The nose of a driverless truck shows two lamps on its centreline, and this part presents them on the 6.35 mm steel skirt. Heights are from the floor. An oval lamp, 104 x 44 mm, is centred at 195 mm; its two M4 screws, 76 mm apart, go on into the skirt, and its lead passes through the middle. A small status lamp at 156 mm snaps into a sheet about 2 mm thick; its neck is 29.6 x 9.6 mm and its rim 34 x 14 mm. Behind it the skirt has a 40 x 20 mm opening. The skirt is flat for 120 mm to each side, its top edge is at 243 mm, and a scanner's slot, which must stay free, begins at 130 mm and goes down. The nose gets knocked and wiped. 40 a year.

The status lamp can't snap into a 6.35 mm skirt, so a thin plate in front has to hold it. At 1.9 mm the sheet suits the lamp's catches, and the larger opening behind gives them room to spread.

Stainless 304 needs no paint, which would soon chip on the nose and would thicken the edge that the catches grip. The plate is laser-cut and then tumbled to take off the burrs.

It measures 180 x 88 mm and is centred at 180 mm, so it ends 6 mm above the scanner's slot and lies wholly on the flat of the skirt. A 30 x 10 mm slot fits the status lamp's neck. One 14 mm hole and two of 4.5 mm serve the oval lamp. Four M5 screws hold the corners, 162 x 70 mm apart.

The model, in build123d:

```python
"""Lamp plate. Its origin is the middle of its front face, 180 above the floor; y points up and z out of the nose."""

from build123d import *

SKIN = 1.9
CLEAR = {3: 3.4, 4: 4.5, 5: 5.5, 6: 6.6, 8: 9, 10: 11, 12: 13.5, 16: 17.5}  # ISO 273 medium
MARKER_PITCH = 76
NOSE_X = -975
NOSE_LAMP_Z, STATUS_Z, LAMP_PLATE_Z, LAMP_PLATE, LAMP_PLATE_PITCH = 195, 156, 180, (180, 88), (162, 70)
UP = (0, 0, 1)
DOWN = (0, 0, -1)
FORE = (-1, 0, 0)
AFT = (1, 0, 0)
HERE = Location()
CUT = Mode.SUBTRACT


def facing(way, *points):
    """Seats whose z points that way; on upright faces their y points up."""
    across = AFT if way in (UP, DOWN) else Vector(UP).cross(Vector(way))
    return [Plane(point, x_dir=across, z_dir=way).location for point in points]


def grid(seat, along, across, lift=0):
    """Four seats at the corners of a rectangle; two, if one pitch is 0."""
    return [seat * Pos(u, v, lift) for u in sorted({-along / 2, along / 2}) for v in sorted({-across / 2, across / 2})]


def block(x, y, z, r=0, seat=HERE, mode=Mode.ADD):
    """A box between pairs of limits, with its upright edges rounded."""
    with BuildSketch() as sketch:
        RectangleRounded(x[1] - x[0], y[1] - y[0], r) if r else Rectangle(x[1] - x[0], y[1] - y[0])
    extrude(seat * Pos(sum(x) / 2, sum(y) / 2, z[0]) * sketch.sketch, z[1] - z[0], mode=mode)


def holes(seats, d, depth):
    with Locations(*seats):
        Cylinder(d / 2, depth, align=(Align.CENTER, Align.CENTER, Align.MAX), mode=CUT)


def slots(seats, length, width, depth):
    with BuildSketch() as sketch:
        SlotOverall(length, width)
    for seat in seats:
        extrude(seat * sketch.sketch, -depth, mode=CUT)


def span(size, centre=0):
    return centre - size / 2, centre + size / 2


NOSE_MARKER, STATUS, LAMP_PLATE_SEAT = facing(FORE, *((NOSE_X - SKIN, 0, z) for z in (NOSE_LAMP_Z, STATUS_Z, LAMP_PLATE_Z)))

own = LAMP_PLATE_SEAT.inverse()
with BuildPart() as plate:
    block(span(LAMP_PLATE[0]), span(LAMP_PLATE[1]), (-SKIN, 0), 3)
    holes(grid(HERE, *LAMP_PLATE_PITCH), CLEAR[5], SKIN)
    holes([own * NOSE_MARKER], 14, SKIN)
    holes(grid(own * NOSE_MARKER, MARKER_PITCH, 0), CLEAR[4], SKIN)
    slots([own * STATUS], 30, 10, SKIN)

result = plate.part
```
